Needle bearings in the front pivots of a prosthetic knee are greased once for life, so each needs a part at its outer end that keeps grease in and water out and also takes the side thrust between two painted aluminium links, about 250 N at worst. Zero is the end face of the hub, 17.6 mm across at its smallest: its bore is 13.97 mm, the bearing's end lies 1.2 mm inside, a ground shaft of 9.99 mm runs through, and the next link's cheek faces it at 0.55 mm. A 10 × 1 mm O-ring is available for the seal, the joint rocks through up to 125°, and 2,400 pieces are needed a year.

Thrust washer and seal housing become one turned ring of acetal, which slides on aluminium without grease and doesn't rust.

Its flange is 0.5 mm thick and fills the gap to the cheek but for 0.05 mm of end play. At 17 mm outside and 10.2 mm inside it has 145 mm² of face, so 250 N presses with 1.7 MPa. It also stays within the hub's edge.

A spigot 1.2 mm long reaches in to the bearing. It is 14.04 mm across, 0.07 mm over the bore, so it presses in and stays; a small chamfer starts it. Inside the spigot is a recess of 11.76 mm, open towards the bearing. It squeezes the 1 mm cord to 0.88 mm on the shaft, which seals with little drag. The bearing's end closes the recess, so the ring can't escape. The flange's bore clears the shaft by 0.1 mm all round.

The part in build123d (millimetres):

```python
"""Front collar."""

import math
from build123d import *

FRONT_BEARING = (10, 14, 12)
COLLAR_T = 0.5
COLLAR_RIM = 1.5
COLLAR_SPIGOT = 1.2
COLLAR_CORD = 1
PRESS = 0.04


def spun(points, rounds=()):
    """A half section (r, z) for revolving about z; rounds: (r, z, radius) of corners that are blended."""
    face = Face(Wire.make_polygon([(r, 0, z) for r, z in points]))
    for r, z, radius in rounds:
        face = face.fillet_2d(radius, [min(face.vertices(), key=lambda v: math.dist((v.X, v.Z), (r, z)))])
    return face


def collar_section(bearing):
    """The flange is over z = 0; the spigot is pressed into the bearing's seat, and shuts an O-ring in against the bearing's lip."""
    bore, seat, recess = bearing[0] / 2 + 0.1, (bearing[1] + PRESS) / 2, bearing[0] / 2 + 0.88 * COLLAR_CORD
    rim = bearing[1] / 2 + COLLAR_RIM
    return [(bore, COLLAR_T), (rim, COLLAR_T), (rim, 0), (seat, 0), (seat, 0.15 - COLLAR_SPIGOT), (seat - 0.15, -COLLAR_SPIGOT), (recess, -COLLAR_SPIGOT), (recess, 0), (bore, 0)]


points = collar_section(FRONT_BEARING)
rounds = ()

with BuildPart() as part:
    revolve(spun(points, rounds), Axis.Z)

result = part.part
```
